The palm side of a robot's left hand needs a shell, 30 a year, that meets the back cover in a flat seam, about 71 mm wide at the wrist, 78 mm at 48 mm from it and 66 mm at the knuckles. From the middle of the wrist, with y towards the thumb, two 2.9 mm tapping screws arrive from the back at x 12, y ±21 through a frame whose underside is 5 mm below the seam, and the frame's knuckle block, from x 96 and 8.3 mm below the seam, can take one 2.2 mm tapping screw; a frame plate 8.5 mm below the seam lies from x 53 to 96. The thumb's socket, 18 mm wide, comes out round x 72, y 44, and fingers may press a baton on the palm with about 50 N.

A curved shell with posts inside, 30 a year, is work for sintered PA12; no mould would pay. The wall is 2 mm.

Two 9 mm posts rise to the frame's underside, with 2.3 mm pilot holes 10 mm deep. The screws from the back then hold back cover, frame and palm together, and no head shows there. At the knuckles the shell thickens into a pad that lies under the frame's block, and one screw at x 98.8 keeps that end shut. Its head is 1.8 mm high. Over a floor of 1.5 mm the well would be only 1.7 mm deep, and the head would stand about 0.1 mm proud of the palm. The floor is therefore 1.2 mm thick and the well 2 mm deep, and the head lies about 0.2 mm below the palm.

A wall of 2 mm will give under a 50 N grip. Near the knuckles the flat palm runs about 1.5 mm below the frame's plate, so the plate catches it before it bends far; this should be tested with a baton.

The opening for the thumb's socket has 0.3 mm of play. Grooves 0.8 mm wide and 0.6 mm deep mark the palm's crease and the gaps between the fingers. On the thumb's side the palm falls away from about y 36 on, and a crease cut on at the level of the flat would leave only about 0.4 mm of the wall near y 41. The crease therefore ends at y 35, and leaves 1.4 mm.

The part in CadQuery (millimetres):

```python
"""Left palm cover. It is drawn as the right one, with y towards the thumb, and mirrored at the end, so the finished piece has its thumb side at -y. The seam lies on z = 0, and the palm below."""

import math
import cadquery as cq

PALM = 110
WALL = 2
PALM_SEAM = 88
PALM_SEAM_END = 35  # short of y 36, where the palm falls away toward the thumb
SEAM_GROOVE = (0.8, 0.6)
HAND = [(0, -35.5, 35.5, -35.5, 35.5, 2), (22, -35, 39, -37, 35, 2.15), (48, -34, 44, -37, 31, 2.5), (76, -26, 44, -34, 20, 2.8), (PALM - 8, -24, 42, -30, 12, 3.6)]  # right hand: thumb at +y, palm at -z
PALM_SLOPE, PALM_FLAT = ((32, -42), (72, -14)), (-16, -11)  # the face that falls from the cuff, and the palm at the wrist and the knuckles
PALM_SKEW = 25  # that face runs further on the thumb's side
FINGER_PITCH, FINGER_MIDDLE = 16.5, 9
FINGER_T = 14
THUMB_AT, THUMB_DIP, THUMB_POST = (72, 44, -22), 20, (26, 18, 19)  # its socket: length, width, height
CLEARANCE = 2.6
COUNTERBORE = 4.8
PILOT = 2.3  # for tapping screws in nylon
BED_T = 5
KNUCKLE_BLOCK = (96, 8.3)
HAND_SCREWS = ((12, -21), (12, 21))
HAND_BOSS_D = 9
FAR = 400  # beyond every piece
FINGER_YS = [FINGER_MIDDLE + (k - 1.5) * FINGER_PITCH for k in range(4)]


def eased(rows, count):
    """Rows at even steps, on curves that pass through the given ones and never overshoot them."""
    steps = [math.hypot(b[0] - a[0], max(abs(v - u) for u, v in zip(a[1:], b[1:]))) for a, b in zip(rows, rows[1:])]
    rates = [[(v - u) / h for u, v in zip(a, b)] for a, b, h in zip(rows, rows[1:], steps)]
    slopes = [rates[0], *([2 * p * q / (p + q) if p * q > 0 else 0 for p, q in zip(a, b)] for a, b in zip(rates, rates[1:])), rates[-1]]
    out = []
    for i in range(count):
        s, k = i * sum(steps) / (count - 1), 0
        while k < len(steps) - 1 and s > steps[k]:
            s, k = s - steps[k], k + 1
        t, h = s / steps[k], steps[k]
        out.append([(1 + 2 * t) * (1 - t) ** 2 * a + t * (1 - t) ** 2 * h * p + t * t * (3 - 2 * t) * b + t * t * (t - 1) * h * q for a, b, p, q in zip(rows[k], rows[k + 1], slopes[k], slopes[k + 1])])
    return out


def grown(rows, by):
    """The rows of a surface that lies so far outside; inside, if negative."""
    def lean(k, i):
        a, b = rows[max(k - 1, 0)], rows[min(k + 1, len(rows) - 1)]
        return min(math.hypot(1, (b[i] - a[i]) / (b[0] - a[0])), 3)
    return [(row[0], *(row[i] + by * lean(k, i) * (-1) ** i for i in range(1, 5)), row[5]) for k, row in enumerate(rows)]


def oval_point(row, angle):
    h, u0, u1, v0, v1, n = row
    c, s = math.cos(math.radians(angle)), math.sin(math.radians(angle))
    reach = (abs(c) ** n + abs(s) ** n) ** (-1 / n)
    return cq.Vector(h, (u0 + u1 + (u1 - u0) * reach * c) / 2, (v0 + v1 + (v1 - v0) * reach * s) / 2)


def oval(row):
    points = [oval_point(row, 45 + 15 * k) for k in range(24)]
    return cq.Wire.assembleEdges([cq.Edge.makeSpline(points, periodic=True, parameters=list(range(len(points) + 1)))])


def lofted(rows, count=12):
    """A smooth solid through the rows, along x."""
    return cq.Workplane(obj=cq.Solid.makeLoft([oval(row) for row in eased(rows, count)]))


def hand_body(by):
    """The right hand's cuff and palm."""
    rows = grown(HAND, by)
    past = 1 if by else 0
    (x0, z0), (x1, z1) = PALM_SLOPE
    slope = (
        cq.Workplane("XZ")
        .polyline([(2 * x0 - x1, 2 * z0 - z1 - by * 1.2), (3 * x1 - 2 * x0, 3 * z1 - 2 * z0 - by * 1.2), (FAR, -FAR), (2 * x0 - x1, -FAR)])
        .close()
        .extrude(100, both=True)
        .rotate((x1, FINGER_MIDDLE, 0), (x1, FINGER_MIDDLE, 1), -PALM_SKEW)
    )
    near, far = PALM_FLAT
    palm = (
        cq.Workplane("XZ")
        .polyline([(0, near - by), (2 * PALM, 2 * far - near - by), (2 * PALM, -FAR), (0, -FAR)])
        .close()
        .extrude(100, both=True)
    )
    body = lofted([(rows[0][0] - past, *rows[0][1:]), *rows[1:-1], (rows[-1][0] + by, *rows[-1][1:])], 8)
    return body.cut(slope.intersect(palm))


def thumb_slot(grow):
    """Where the thumb's socket passes through the palm cover."""
    length, width, height = THUMB_POST
    place = cq.Location(THUMB_AT) * cq.Location((0, 0, 0), (0, 1, 0), THUMB_DIP)
    near_x, _, near_z = (place * cq.Location((-length, 0, -height / 2))).toTuple()[0]
    far_x, _, far_z = (place * cq.Location((FINGER_T, 0, -height / 2))).toTuple()[0]
    return (
        cq.Workplane("XZ", origin=(0, THUMB_AT[1] - width / 2 - grow, 0))
        .polyline([(near_x - grow, near_z - grow), (far_x + grow, far_z - grow), (far_x + grow, 0), (near_x - grow, 0)])
        .close()
        .extrude(-FAR)
    )


def palm_seams():
    """A groove across the palm, and one from it to each gap between the fingers."""
    (width, depth), (near, far) = SEAM_GROOVE, PALM_FLAT
    plane = cq.Plane((0, 0, near + depth), (PALM, 0, far - near), (near - far, 0, PALM))
    across = cq.Workplane(plane).center(PALM_SEAM, PALM_SEAM_END - FAR / 2).rect(width, FAR).extrude(-WALL)
    gaps = (
        cq.Workplane(plane)
        .pushPoints([((PALM_SEAM + PALM) / 2, y + FINGER_PITCH / 2) for y in FINGER_YS[:-1]])
        .rect(PALM - PALM_SEAM, width)
        .extrude(-WALL)
    )
    return across.union(gaps)


def make_right_palm_cover():
    start, half = KNUCKLE_BLOCK
    below = cq.Workplane("XY", origin=(0, 0, -FAR)).box(2 * FAR, 2 * FAR, FAR, centered=(True, True, False))
    screws = cq.Workplane("XY", origin=(0, 0, -BED_T)).pushPoints(HAND_SCREWS)
    posts = screws.circle(HAND_BOSS_D / 2).extrude(-FAR)
    end = cq.Workplane("XY", origin=(start, 0, 0)).box(FAR, 2 * FAR, 2 * FAR, centered=(False, True, True))
    cavity = hand_body(-WALL).cut(posts).cut(end)
    knuckles = cq.Workplane("XY", origin=(start - 0.3, 0, 0)).box(FAR, 2 * FAR, 2 * half, centered=(False, True, True))

    # a thin floor, so that the head lies below the palm
    floor, well = 1.2, 60
    x, y = start + 2.8, (FINGER_YS[0] + FINGER_YS[1]) / 2
    seat = cq.Workplane("XY", origin=(x, y, -half)).circle(CLEARANCE / 2).extrude(-(well + floor))
    head = cq.Workplane("XY", origin=(x, y, -half - floor)).circle(COUNTERBORE / 2).extrude(-well)
    pilots = cq.Workplane("XY", origin=(0, 0, -BED_T)).pushPoints(HAND_SCREWS).circle(PILOT / 2).extrude(-10)

    return (
        hand_body(0)
        .intersect(below)
        .cut(cavity)
        .cut(knuckles)
        .cut(thumb_slot(0.3))
        .cut(palm_seams())
        .cut(seat)
        .cut(head)
        .cut(pilots)
    )


piece = make_right_palm_cover()

result = piece.mirror("XZ")
```
